In the back of a servo motor, a ball bearing has to slide lengthwise as the shaft warms, yet its housing is aluminium. Design the liner between them.

Measured from the mouth of the housing's bore: the seat is 70 H6 for 12 mm, then opens to 70.5 mm, and a wall closes it at 19.6 mm. The bearing is 62 mm outside and 16 mm wide, and starts 2 mm in. A wave spring, 61 mm outside, sits in the 1.6 mm behind it and pushes it forward with about 250 N.

The bearing carries up to 355 N across. The housing may run 70 K above room temperature, and the liner must not come loose. No coolant reaches it. Quantity: 3,000 a year.

Steel is the choice because the bearing would wear a sliding seat in aluminium. C45 tube is turned, then ground inside and out.

The outside is 70.09 +0.019/0, so it starts at least 0.07 mm tight in the seat. At 70 K cast aluminium outgrows steel by about 70 × 9.5e-6 × 70 = 0.05 mm, and some grip remains.

Pressing in closes the bore, by an estimated 0.03 to 0.05 mm. It is therefore ground to 62.06 mm, which should leave the bearing a sliding fit; that is still to be tested. The wall is 4 mm. The full 19.6 mm length guides both bearing and spring, and 0.5 mm chamfers at both ends ease the pressing and the bearing's entry.

The part in FreeCAD (millimetres):

```python
"""Bearing sleeve."""

import FreeCAD as App
import Part
from FreeCAD import Vector

LEAD_IN = 0.5
SHIELD_T = 26
FRAME_X = SHIELD_T
FRAME_L = 168
HOUSING_X = FRAME_X + FRAME_L
REAR_BOSS_Z = 52
REAR_BEARING, REAR_BEARING_X, REAR_BEARING_PLAY = (30, 62, 16), 248, 0.06  # 6206; the sleeve's bore closes by 0.03 to 0.05 as it is pressed in
SLEEVE_D = 70
SLEEVE_PRESS = 0.09
SPRING_GAP = 1.6
POCKET_Z = REAR_BEARING_X + REAR_BEARING[2] + SPRING_GAP - HOUSING_X


def half_section(points):
    """The half section of a round piece, from (diameter, z)."""
    corners = [Vector(d / 2, 0, z) for d, z in points]
    return Part.Face(Part.makePolygon(corners + corners[:1]))


def ring_section(bore, outside, length, edge):
    return half_section([(bore, edge), (bore + 2 * edge, 0), (outside - 2 * edge, 0), (outside, edge), (outside, length - edge),
                         (outside - 2 * edge, length), (bore + 2 * edge, length), (bore, length - edge)])


SLEEVE_L = POCKET_Z - REAR_BOSS_Z

section = ring_section(REAR_BEARING[1] + REAR_BEARING_PLAY, SLEEVE_D + SLEEVE_PRESS, SLEEVE_L, LEAD_IN)
sleeve = section.revolve(Vector(0, 0, 0), Vector(0, 0, 1), 360)

result = sleeve
Part.show(result)
```
